Design the link between elbow and wrist of an arm that picks animals from the seabed.

- The two joint axes are 500 mm apart. The part sits between seats 445 mm apart, in stainless sockets of 32.3 mm bore, 32 mm deep at the elbow and 41 mm at the wrist.
- It is bonded in both. At the elbow one M3 screw backs the bond, 17 mm from the end, at 90° round the axis. Angles count anticlockwise, seen from the wrist.
- At the wrist three M4 screws do so, 25 mm from the end, at −10°, 30° and 70°. They thread into a steel ring inside, made to suit.
- A Ø4.5 cable runs through it.
- It floods in use and must let its air out. The elbow end is open to the sea through a Ø4 hole in the hub; the wrist end is shut by its socket's floor.
- Bending: up to 50 N m at the elbow.
- Its weight loads the shoulder, which has none to spare.
- Sea water, rinsed daily. 30 a year.

Weight decides the material. A Ø32 × 2 tube, 445 mm long, weighs 0.23 kg in aluminium 6061-T6 and would weigh 0.67 kg in stainless.

It is strong enough: 50 N m on a section modulus of 1,330 mm³ gives 38 MPa. Even three times that at the edge of a hole stays far below the 275 MPa yield.

The tube is sawn to length and drilled in a jig, so that the holes at both ends line up with their sockets. All holes go through one wall only and are plain: Ø3.2 for the M3 screw, Ø4.5 for the three M4 screws. No thread is cut in the aluminium.

A Ø5 vent, 89 mm from the wrist end, lets air out as the tube floods through the hub. With the wrist uppermost, the 86 mm beyond the vent keep their air: at most 53 cm³, which lifts by 0.5 N. It leaves through the hub once the wrist is lower than the elbow, as it is at every pick. On deck the wrist must be raised after rinsing, so that the water there drains the same way. Anodising comes after drilling, so it also covers the holes and cut ends. With the epoxy it separates the tube from the stainless.

The part in build123d (millimetres):

```python
"""Forearm. Z runs from its elbow end, at 0, to its wrist end; all holes are placed from the elbow end."""

from math import cos, radians, sin
from types import SimpleNamespace as Sizes
from build123d import *

FOREARM = 500
TUBE_PLAY = 0.3  # of a drawn and anodised tube in a welded socket or clamp; in a socket the epoxy fills it
PITCH = {2: 0.4, 2.5: 0.45, 3: 0.5, 4: 0.7, 5: 0.8, 6: 1, 8: 1.25}  # ISO coarse
CLEAR = {2: 2.4, 2.5: 2.9, 3: 3.4, 4: 4.5, 5: 5.3, 6: 6.6, 8: 9}
CLOSE = 3.2  # close clearance for M3
BEARING = {"6002": Sizes(bore=15, d=32, width=9, ring=20.4), "6004": Sizes(bore=20, d=42, width=12, ring=27),
           "7005": Sizes(bore=25, d=47, width=12, ring=32), "71900": Sizes(bore=10, d=22, width=6, ring=14.2)}
SMALL_GLAND = Sizes(d=8, thread=5, af=10, height=13, cable=4)
CORE, POWER_CORE = 0.8, 1  # over the insulation, of 0.14 and 0.2 mm2
RIBBON = Sizes(power=18 * POWER_CORE, signals=10 * CORE, arm=19 * CORE, forearm=16 * CORE, hand=12 * CORE, pods=9 * CORE, apart=1)  # widths
SHOULDER_MOTOR = Sizes(d=52, gear=78, motor_d=38, motor=44, brake=13, encoder=10, hexagon=14, out=28, pilot=24, circle=34, count=6, screw=4, dowels=(4, 44))
ELBOW_MOTOR = Sizes(d=52, gear=62, motor_d=38, motor=44, brake=13, encoder=10, hexagon=14, out=20, pilot=24, circle=34, count=6, screw=4, dowels=(4, 44))
WRIST_MOTOR = Sizes(d=36, gear=48, motor_d=32, motor=45, brake=13, encoder=10, hexagon=8, out=16, pilot=18, circle=25.6, count=4, screw=3, dowels=(3, 28))
GAP = 1  # between a housing and what turns in front of it
BIG = Sizes(d=60, wall=2, front=(56.6, 4), relief=(57.6, 78, 176), length=204, band=12, seam=12, seat=57.5, cap=5, cap_bore=46, spanner=(4, 34),
            seal=(20, 28, 7), bearing=BEARING["6004"], chamber=14.5, collar=25, screw=3, dowel=4, circle=48.6, spot=6.8, motor=ELBOW_MOTOR, web=8,
            dog=Sizes(r=17.3, width=4, length=6), plug_at=0, cable=4.5, channels={0: RIBBON.arm, 180: RIBBON.forearm},
            hub_d=40, hub=54, link=28, recess=(35, 10), hub_bore=18, hub_floor=2.5, hub_way=16, key=(6, 36, 3.5, 2.8), end_screw=8, washer=(24, 2), way=14, slot=5, socket=12)
SHOULDER = Sizes(**{**vars(BIG), "motor": SHOULDER_MOTOR, "relief": None, "chamber": 4, "cable": None, "socket": 20,  # no cable passes its shaft
                    "channels": {0: RIBBON.power + RIBBON.apart + RIBBON.signals, 90: RIBBON.arm, 180: RIBBON.pods}})
SMALL = Sizes(d=50, wall=2, front=(47.5, 120), relief=None, length=175, band=10, seam=15, seat=47.5, cap=5, cap_bore=38, spanner=(3, 28),
              seal=(15, 22, 7), bearing=BEARING["6002"], chamber=11, collar=19, screw=3, dowel=3, circle=38.4, spot=6.8, motor=WRIST_MOTOR, web=7,
              dog=Sizes(r=13.4, width=2.5, length=4), plug_at=-8, cable=4, channels={0: RIBBON.forearm, 180: RIBBON.hand},
              hub_d=30, hub=40, link=19, recess=(26, 7), hub_bore=13, hub_floor=2, hub_way=12, key=(4, 18, 2.5, 1.8), end_screw=6, washer=(18, 1.6), way=10.5, slot=4.2, socket=9)
FIRST_BEARING = 17
CARRIER_PLAY = 0.6  # the can's bore guides the carrier all the way to its dowels
WIRE_SEAL = Sizes(length=12, step=1.2, neck=4)  # resin poured round the cable in a shaft's bore, and the step that bears it against the water
ARM_TUBE = Sizes(d=32, wall=2, vent=5, vent_at=443, inlet=10, inlet_at=160, inlet_turn=55)
SMALL_NECK = Sizes(d=12, spigot=10, length=42, gland=SMALL_GLAND)
LINER = Sizes(d=27.7, bore=19.5, length=9, turns=(-40, 0, 40))
HUB_SOCKET = Sizes(d=36, bore=ARM_TUBE.d + TUBE_PLAY, on=BIG.hub_d, start=10.5, end=52, screw=3, hole=3, screws=[(90, 37)], floor=None)
WRIST_SOCKET = Sizes(d=36, bore=ARM_TUBE.d + TUBE_PLAY, on=SMALL.d, start=18.3, end=76, screw=4, hole=CLEAR[4], screws=[(150 + t, 60) for t in LINER.turns], floor=35, neck=SMALL_NECK, way=20)
FORE_TUBE = FOREARM - BIG.hub_d / 2 - WRIST_SOCKET.floor
for drive in (SHOULDER, BIG, SMALL):
    drive.bore = drive.d - 2 * drive.wall
    drive.carrier = drive.bore - CARRIER_PLAY
    drive.middle = FIRST_BEARING + drive.bearing.width + drive.chamber / 2  # of the cable chamber
    drive.floor = FIRST_BEARING + 2 * drive.bearing.width + drive.chamber
    drive.face = drive.floor + drive.web  # where the gear motor sits
    drive.rear = drive.length - drive.cap
    drive.hub_end = drive.hub - drive.recess[1]
    drive.shaft_bore = round(drive.end_screw - PITCH[drive.end_screw], 1)
    drive.end_tapped = 1.5 * drive.end_screw + 1
    drive.shaft_end, drive.shaft_back = drive.hub_end - drive.hub_floor, 0.5 - drive.floor
    drive.key_at = 2 * GAP + drive.key[1] / 2
    drive.slot_at = drive.plug_at + WIRE_SEAL.length + 3 + drive.slot / 2


def side(turn, d, z):
    """The plane that touches a round of diameter d at height z, turned so far from +X; its X runs along the axis."""
    out = Vector(cos(radians(turn)), sin(radians(turn)))
    return Plane(out * (d / 2) + Vector(0, 0, z), x_dir=(0, 0, 1), z_dir=out)


def make_tube(d, bore, length):
    with BuildPart() as tube:
        with BuildSketch():
            Circle(d / 2)
            if bore:
                Circle(bore / 2, mode=Mode.SUBTRACT)
        extrude(amount=length)
    return tube.part


def far_screws(s, length):
    return [(180 - turn, length + s.floor - z, s.hole) for turn, z in s.screws]


HUB_SCREW_AT = HUB_SOCKET.screws[0][1] - BIG.hub_d / 2
FORE_HOLES = [(90, HUB_SCREW_AT, CLOSE), *far_screws(WRIST_SOCKET, FORE_TUBE), (90, FORE_TUBE * 0.8, ARM_TUBE.vent)]
t = ARM_TUBE
length = FORE_TUBE
holes = FORE_HOLES

with BuildPart() as tube:
    add(make_tube(t.d, t.d - 2 * t.wall, length))
    for turn, z, d in holes:
        with Locations(side(turn, t.d, z)):
            Hole(d / 2, 2 * t.wall)

result = tube.part
```
